- A small latch turns on the front of an outdoor meter box's cover. This part is its pivot and holds it on permanently.
- Datum: the cover's outer face, on the pivot's axis.
- Cover: 1.5 mm sheet with a 3.2 mm hole.
- Wave washer: 4.3 mm bore, 9 mm outside, 0.5 mm thick. It lies on the cover and must be held at 0.7 mm, so that its friction keeps the latch where it is put.
- Latch: 1.5 mm thick at the pivot, 4.2 mm hole. Its front has a round recess, 8.5 mm across at the floor and 0.4 deep. It must still turn by thumb after assembly.
- Behind the cover, 0.5 mm from its inner face, is a steel sill with a window 9 mm wide, centred on the pivot. The cover can shift 1 mm sideways.
- Load: the thumb's push only; a hasp carries the cover.
- Rain, -30 to 55 °C.
- Quantity: 60,000 a year.

The latch must stay free however hard the pivot is set, so this is a shoulder rivet. The shoulder is 2.2 mm long: 1.5 for the latch and 0.7 for the washer. At 4 mm across it can't enter the cover's 3.2 mm hole, so the setting force goes into the cover and not the latch.

It is cold headed from stainless 304, which suits 60,000 a year and needs no coating to wear off in the rain.

- **Head:** 6.5 mm across, overlapping the latch's hole by 1.15 mm all round. Its 0.4 mm rim sits in the recess under a low crown.
- **Tail:** 3 mm across, spread behind the cover into a disc 4.8 mm across and 1 thick. That uses (4.8/3)² x 1 = 2.6 mm of plain tail and overlaps the hole by 0.8 mm all round.
- **Clearance:** the disc reaches into the sill's window, with 4.5 - 2.4 = 2.1 mm at each side. With the cover shifted, 1.1 mm is left.

The part in FreeCAD (millimetres):

```python
"""Latch rivet."""

import math

import FreeCAD as App
import Part
from FreeCAD import Vector

T = 1.5
RIVET_D, RIVET_HEAD, RIVET_HEAD_H, RIVET_RIM = 4, 6.5, 1.5, 0.4
WASHER_GAP, TAIL_D, UPSET_D, UPSET_H = 0.7, 3, 4.8, 1                 # wave washer's room and rivet's tail


def rivet_line(upset):
    """Outline from the tail's end to the crown; the shoulder lies on z = 0."""
    top = WASHER_GAP + T
    plain_end = -T - UPSET_H * (UPSET_D / TAIL_D) ** 2
    tail = [(0, -T - UPSET_H), (UPSET_D / 2, -T - UPSET_H), (UPSET_D / 2, -T), (TAIL_D / 2, -T)] if upset else [(0, plain_end), (TAIL_D / 2, plain_end)]
    outline = [*tail, (TAIL_D / 2, 0), (RIVET_D / 2, 0), (RIVET_D / 2, top), (RIVET_HEAD / 2, top), (RIVET_HEAD / 2, top + RIVET_RIM), (0, top + RIVET_HEAD_H)]
    return [Vector(x, 0, z) for x, z in outline]


upset = True

*side, crown = rivet_line(upset)
rim = side[-1]
half_angle = math.atan2(crown.z - rim.z, rim.x)
crown_r = rim.x / math.sin(2 * half_angle)
arc_mid = Vector(crown_r * math.sin(half_angle), 0, crown.z - crown_r * (1 - math.cos(half_angle)))

outline = Part.makePolygon([crown, *side])
dome = Part.Arc(rim, arc_mid, crown).toShape()
profile = Part.Face(Part.Wire(outline.Edges + [dome]))

result = profile.revolve(Vector(0, 0, 0), Vector(0, 0, 1), 360)
Part.show(result)
```
